The chamber-side skin of an air shower's door closes a tray that forms the rest of the leaf. The tray measures 778.5 x 1871.5 mm inside; the two are bonded, and the adhesive needs about 0.6 mm between their sides.

From the leaf's lower corner on the lock side, which is on the right as seen from the chamber, the skin must open for a window of 406 x 1074, R40, centred 390 across with its lower edge 605 up. It passes the M6 bolts of a handle, 68 across, 722.5 and 937.5 up. A door closer, centred 552.5 across and 1806 up, has four M5 screws 164 x 20 apart. A lock's armature sits 113 across and 1838.5 up, on one M6 screw with a 4 mm guide pin 50 to each side; a pull on the locked door loads it with 430 N away from the leaf. Tapped plates lie behind both. The skin is wiped with alcohol. Volume: 400 a year.

A shallow tray that nests in the deep one gives the adhesive a proper lap and hides its own raw edges. I fold it from 0.76 mm brushed stainless steel 304, at 777.3 x 1870.3 mm, which leaves 0.6 mm all round. That gap also takes up what the press brake makes of two long trays.

The sides are only 12 mm deep. Beyond the bend that leaves about 9 mm of flat bond line, round more than 5 m of edge. Their corners are left notched. Each notch also takes a square of about 3.3 mm out of the skin's face, which would let dust and alcohol into the leaf, so all four must be filled with the adhesive and struck flush when the trays are bonded.

The sheet is too thin to hold threads, so every fastener passes right through it: 6.6 mm holes for the handle and the armature, 5.5 mm for the closer. The armature's 430 N then presses a plate against the sheet instead of pulling on a hole's rim. The guide pins get 5 mm holes, so that the 4 mm pins can move as the armature settles on its magnet.

The model, in CadQuery:

```python
"""Entry inner pan."""

import cadquery as cq

THIN = 0.76
TAPPED = {4: 4.76, 5: 6.35, 6: 6.35}  # plate that gives each thread a diameter's length
PAN_T = THIN
LONG_R = 2.5  # inner radius of the pieces that are folded on the long brake
PAN_PLAY = 0.6
CLEAR = {3: 3.4, 4: 4.5, 5: 5.5, 6: 6.6, 8: 9}  # ISO 273 clearance holes
WIDTH, HEIGHT = 1290, 2100
BASE_H, COLUMN_W, HEADER_H, FRAME_FACE = 40, 218, 145, 32
X_OUT = WIDTH / 2
X_BOX = X_OUT - COLUMN_W
X_JAMB = X_BOX - FRAME_FACE
Z_FRAME = HEIGHT - HEADER_H
Z_HEAD = Z_FRAME - FRAME_FACE
DOOR_GAP, SILL_GAP = 5, 5
LEAF_W, LEAF_H = 2 * (X_JAMB - DOOR_GAP), Z_HEAD - DOOR_GAP - BASE_H - SILL_GAP
Z_LEAF = BASE_H + SILL_GAP + LEAF_H / 2
LEAF_RETURN = 12
STOP_W = 18
Z_SOFFIT = Z_HEAD - STOP_W
WINDOW_W = 406
WINDOW_H = 1074
WINDOW_R = 40
Z_WINDOW = 1187
HINGE_X = X_JAMB - DOOR_GAP / 2
HANDLE_X = -322
Z_HANDLE = 875
HANDLE_CENTRES = 215
CLOSER = (180, 46, 42)
CLOSER_HOLES = (164, 20)
CLOSER_OFF = 25
PINION_RISE = 6
PINION_X = HINGE_X - 255
LINK_T = TAPPED[6]
PIVOT_L = 6
PACKER_T = 6.35
Z_SHOE = Z_SOFFIT - PACKER_T
Z_LINK = Z_SHOE - PIVOT_L - LINK_T
Z_ARM = Z_LINK - PIVOT_L
Z_CLOSER = Z_ARM - PINION_RISE - CLOSER[1] / 2
LOCK = (170, 22, 41)
LOCK_X = -277
ARMATURE_PIN_HOLE = 5
ARMATURE_PIN_PITCH = 100
Z_ARMATURE = Z_SOFFIT - LOCK[2] / 2 - 1

# Places on the pan: x across the leaf, y up from its middle
INNER_ROSES = [(HANDLE_X, Z_HANDLE - Z_LEAF + s * HANDLE_CENTRES / 2) for s in (-1, 1)]
ARMATURE_SEAT = (LOCK_X, Z_ARMATURE - Z_LEAF)
ARMATURE_PINS = [(LOCK_X + s * ARMATURE_PIN_PITCH / 2, Z_ARMATURE - Z_LEAF) for s in (-1, 1)]


def channel(t, width, height, radius, run):
    """A channel of sheet t that runs along y, open at the top."""
    outer = (
        cq.Workplane("XY")
        .box(width, run, height, centered=(True, True, False))
        .edges("|Y and <Z")
        .fillet(radius + t)
    )
    inner = (
        cq.Workplane("XY", origin=(0, 0, t))
        .box(width - 2 * t, run, height, centered=(True, True, False))
        .edges("|Y and <Z")
        .fillet(radius)
    )
    return outer.cut(inner)


def fold_tray(t, length, width, height, radius):
    """A blank with its four edges folded up and its corners notched."""
    bend = t + radius
    sides = channel(t, length, height, radius, width - 2 * bend)
    ends = channel(t, width, height, radius, length - 2 * bend).rotate((0, 0, 0), (0, 0, 1), 90)
    return sides.union(ends)


# A window with round corners
window = (
    cq.Workplane("XY", origin=(0, Z_WINDOW - Z_LEAF, 0))
    .box(WINDOW_W, WINDOW_H, 16)
    .edges("|Z")
    .fillet(WINDOW_R)
)

pan = fold_tray(PAN_T, LEAF_W - 2 * (PAN_T + PAN_PLAY), LEAF_H - 2 * (PAN_T + PAN_PLAY), LEAF_RETURN, LONG_R)

result = (
    pan.cut(window)
    .pushPoints([*INNER_ROSES, ARMATURE_SEAT])
    .circle(CLEAR[6] / 2)
    .cutBlind(PAN_T)
    .pushPoints(ARMATURE_PINS)
    .circle(ARMATURE_PIN_HOLE / 2)
    .cutBlind(PAN_T)
    .pushPoints(
        [
            (PINION_X + CLOSER_OFF + x * CLOSER_HOLES[0] / 2, Z_CLOSER - Z_LEAF + y * CLOSER_HOLES[1] / 2)
            for x in (-1, 1)
            for y in (-1, 1)
        ]
    )
    .circle(CLEAR[5] / 2)
    .cutBlind(PAN_T)
)
```
